- Six of these tips form the mouth of a sprung arcing contact in an SF6 circuit-breaker. They slide on a 14 mm pin with a rounded end, and the arc burns on them when the pin leaves.
- Each sits on one of six copper petals, which stand in a ring with 1 mm slits between them. The petal ends are 21 mm across outside and 15.8 mm inside, with a recess 18 mm in diameter and 1.5 mm deep. The joint must survive arc heat.
- A nozzle surrounds them: 25.5 mm bore, with its end wall 9 mm beyond the petal ends.
- Current: up to 79 kA / 6 = 13 kA peak each, for milliseconds. The petals' springs can follow about 0.6 mm of burn-off.
- The pin re-enters at every closing, 10,000 times.
- Yearly need: 18,000.

The arc would melt plain copper away, so the tip is tungsten-copper: tungsten resists the arc and copper carries the current. It is pressed from tungsten powder, sintered and infiltrated. At 18,000 a year a die pays, and the section is nearly straight along the pressing direction.

Each tip is a sixth of a ring, cut back 0.5 mm on both sides so that the petals' slits stay open and every petal moves alone. It stands 8 mm above the petal, which leaves 1 mm to the nozzle's end wall. The bore of 13.92 mm is slightly under the pin's 14 mm, so the tips start out gripping. The wall is 3.5 mm, so most of it remains after 0.6 mm of burn-off.

A lap of 17.9 mm diameter centres the tip in the petal's recess for electron-beam welding. It is 1.2 mm long in 1.5 mm of depth, so the tip's shoulder bears on the petal. Radii of 1.5 mm at the mouth lead the pin back in.

CAD program (CadQuery, mm):

```python
"""Tulip tip."""

import cadquery as cq

TULIP_D = 21
TULIP_L = 45
PETALS = 6
SLIT_W = 1
LAP_D = 18
LAP_L = 1.5
ARC_D = 14
PETAL_TIP_L = 8
ARC_GRIP = 0.08  # the bore is this much under the pin's diameter, so that the tips grip

bore, lap, foot = ARC_D - ARC_GRIP, LAP_D - 0.1, 0.3 - LAP_L  # the lap locates it for welding

slits = (
    cq.Workplane("XY", origin=(0, 0, foot))
    .polarArray(0, 0, 360, PETALS)
    .box(TULIP_D, SLIT_W, TULIP_L, centered=(False, True, False))
)

tip = (
    cq.Workplane("XZ")
    .moveTo(bore / 2 + 1, foot)
    .lineTo(lap / 2, foot)
    .lineTo(lap / 2, 0)
    .lineTo(TULIP_D / 2, 0)
    .lineTo(TULIP_D / 2, PETAL_TIP_L - 1.5)
    .tangentArcPoint((-1.5, 1.5))
    .lineTo(bore / 2 + 1.5, PETAL_TIP_L)
    .tangentArcPoint((-1.5, -1.5))
    .lineTo(bore / 2, foot + 1)
    .tangentArcPoint((1, -1))
    .close()
    .revolve(360 / PETALS, (0, 0, 0), (0, 1, 0))
    .cut(slits)
)

result = tip
```
